- Visitor-facing front of a reception robot's body; 600 a year, indoors, wiped daily, leaned on with 25 N.
- Datum: body axis, floor z = 0, front toward −y.
- Outer surface, round about the axis, radius at height: 167 at 240, 138.6 at 325, 127.8 from 430 to 500, 135.7 at 700.
- Bottom edge at 233, around a sheet ceiling of radius 164.5.
- Top: a grey band starts at 770. Its lip, radius 132.3 to 134.5, hangs down to 764 inside the shell.
- Sides: leaf-shaped covers, half-width 96 at z 238, 68 at 360, 48 at 564, ending at 614. Their tongues reach 2.4 beyond that line, 2.1 below the surface.
- Above the covers it meets the rear shell at y = 0, which is hollowed from 1.9 below its surface.
- Four bracket faces at x ±82, y −82, z 345 and 680, with 5.5 holes open from behind.

The surface is seen from close by, and it has to carry laps and fixing points, so I mould it in ABS with a 3.5 mm wall. It covers only the front half of the body, so the tool opens straight forward.

Four hollow bosses run back from the wall to the bracket faces. They are 8.4 mm across at the tip, with a 3.3 mm pilot for 4.2 mm tapping screws driven from behind, so no screw shows at the front.

A leaning hand would flex a tall thin shell. Six hoop ribs, 7 mm high, stiffen it across the front 90 degrees. They are 2 mm thick at the root, well under the wall, to limit sink marks.

Along the side covers the edge is thinned to its outer 1.9 mm, so their tongues slip under. Above them this shell carries the tongue, which reaches 2.4 mm past the joint line, under the rear shell. Edges stand back 0.3 mm for an even seam. The top stops at 768.6, which leaves 1.4 mm to the band for differing shrinkage.

The model, in CadQuery:

```python
"""Front shell."""

import math
from functools import cache
import cadquery as cq

HEM = (225, 20)
BODY_ROWS = [(223.6, 100), (222.5, 120), (217.4, 140), (202.6, 170), (186.3, 200), (167, 240), (151.3, 280), (138.6, 325),
             (130.7, 375), (127.8, 430), (127.8, 500), (130.8, 600), (135.7, 700), (139, 780)]
WALL = 3.5
SEAM = 0.6
LAP_W, LAP_DEPTH, LAP_PLAY, LAP_FROM = 3, 1.9, 0.2, 242  # shells and side covers meet in half laps
RIB, RIB_ARC, RIB_LEVELS, KNEE_RIB = (2, 7), 90, (400, 480, 560, 640, 705), 275
DRAFT = 1
CEILING_Z = 233
FLANK_ROWS = [(103, 106), (116, 122), (122, 146), (117, 178), (109, 200), (96, 238), (82, 280), (73, 320), (68, 360), (66.5, 420),
              (65, 484), (57, 538), (48, 564), (32, 590), (0, 614)]
FLANK_FROM, FLANK_TO, FLANK_FLARE = 60, 280, 4
BAND_Z = 770
SHELL_TOP = BAND_Z - 1.4  # the shells lap over a lip of the band, with room for their shrinkage
SHELL_LEVELS = (345, 680)
FRONT_BOSS = (82, -82)
BOSS_D = 8.4
PILOT_D = 3.3


def tan(degrees):
    return math.tan(math.radians(degrees))


def runs(rows):
    """The length of the path up to each row."""
    return [sum(math.dist(a, b) for a, b in zip(rows[:k], rows[1:k + 1])) for k in range(len(rows))]


def smooth(rows, ends=None):
    """A fair curve through the rows, with its end directions if they are given."""
    return cq.Edge.makeSpline([cq.Vector(*row) for row in rows], ends and [cq.Vector(*way).normalized() for way in ends],
                              parameters=runs(rows), scale=False)


def inset(rows, depth, ends=None):
    """The rows of an outline, moved inward along its normal."""
    curve = smooth(rows, ends)
    ways = [curve.tangentAt(run, mode="parameter") for run in runs(rows)]
    return [(r - depth * way.y, z + depth * way.x) for (r, z), way in zip(rows, ways)]


def skirt_radius(z):
    """Radius of the upright part of the skirt."""
    (r0, z0), (r1, z1) = HEM, BODY_ROWS[0]
    return r0 + (r1 - r0) * (z - z0) / (z1 - z0)


def body_radius(z):
    """Radius of the body at a height above the skirt."""
    curve, low, high = smooth(BODY_ROWS), 0, runs(BODY_ROWS)[-1]
    for _ in range(50):
        middle = (low + high) / 2
        if curve.positionAt(middle, mode="parameter").y < z:
            low = middle
        else:
            high = middle
    return curve.positionAt(low, mode="parameter").x


def cone(tip, way, d, length, draft=DRAFT):
    """A drafted pin that grows from its tip along the way."""
    return cq.Solid.makeCone(d / 2, d / 2 + length * tan(draft), length, tip, way)


def bosses(tips, way, d, pilot, length):
    """Hollow bosses for tapping screws. Each grows from its tip along the way until it meets the wall."""
    return [cone(tip, way, d, length).cut(
                cone(tip + way * length, way * -1, pilot - 2 * length * tan(0.5), length + 1, 0.5))
            for tip in tips]


@cache
def skin(depth=0):
    """The body from under the hem into the band, that far under its surface."""
    ends = [(skirt_radius(1) - skirt_radius(0), 1), (0.035, 1)]
    rows, foot = inset(BODY_ROWS, depth, ends), (skirt_radius(0) - depth, 0)
    return (
        cq.Workplane("YZ")
        .moveTo(0, 0)
        .lineTo(*foot)
        .lineTo(*rows[0])
        .spline(rows, tangents=[cq.Vector(*way).normalized() for way in ends], parameters=runs(rows), scale=False)
        .lineTo(0, rows[-1][1])
        .close()
        .revolve(360, (0, 0, 0), (0, 1, 0))
    )


def layer(z0, z1, y0=-300, y1=300):
    return cq.Workplane("XY", origin=(-300, y0, z0)).box(600, y1 - y0, z1 - z0, centered=False)


@cache
def flank(side, gap):
    """The room of one side cover, seen from the side: a leaf with a level foot that flares outward."""
    leaves = []
    for x, grow in ((FLANK_FROM, -FLANK_FLARE / 3), (FLANK_TO, FLANK_FLARE * 2 / 3)):
        rows = inset(FLANK_ROWS, -gap - grow)
        rows[0], rows[-1] = (rows[0][0], FLANK_ROWS[0][1] - gap - grow), (0, FLANK_ROWS[-1][1] + 1.2 * (gap + grow))
        leaf = (
            cq.Workplane("YZ", origin=(side * x, 0, 0))
            .spline(rows)
            .spline([(-y, z) for y, z in reversed(rows)])
            .close()
        )
        leaves.append(leaf.val())
    return cq.Workplane(obj=cq.Solid.makeLoft(leaves, True))


def ribs(way, levels):
    """Hoops inside the front or the rear shell."""
    root, high = RIB
    hoops = []
    for z in levels:
        r = body_radius(z) - WALL
        thin = root / 2 - high * tan(DRAFT)
        hoops.append(
            cq.Workplane("XZ")
            .polyline([(r - high, z - thin), (r + 1, z - root / 2), (r + 1, z + root / 2), (r - high, z + thin)])
            .close()
            .revolve(RIB_ARC, (0, 0, 0), (0, 1, 0))
            .rotate((0, 0, 0), (0, 0, 1), 90 * way - RIB_ARC / 2)
        )
    return hoops


def flank_rebate(side):
    """The room in a shell for the tongue of a side cover."""
    return flank(side, LAP_W).intersect(skin(LAP_DEPTH)).intersect(layer(LAP_FROM - SEAM, BAND_Z))


CROWN_LAP = (FLANK_ROWS[-1][1] + 8, SHELL_TOP - 8)

x, y = FRONT_BOSS
tips = [cq.Vector(s * x, y, z) for s in (-1, 1) for z in SHELL_LEVELS]
room = skin(WALL)
for part in [*bosses(tips, cq.Vector(0, -1, 0), BOSS_D, PILOT_D, 32), *ribs(-1, (KNEE_RIB, *RIB_LEVELS))]:
    room = room.cut(part)

result = (
    skin()
    .intersect(layer(CEILING_Z, SHELL_TOP, y1=-SEAM / 2))
    .union(skin(LAP_DEPTH + LAP_PLAY).intersect(layer(*CROWN_LAP, -SEAM, LAP_W - SEAM)))
    .cut(room)
    .cut(flank(-1, SEAM / 2))
    .cut(flank(1, SEAM / 2))
    .cut(flank_rebate(-1))
    .cut(flank_rebate(1))
)
```
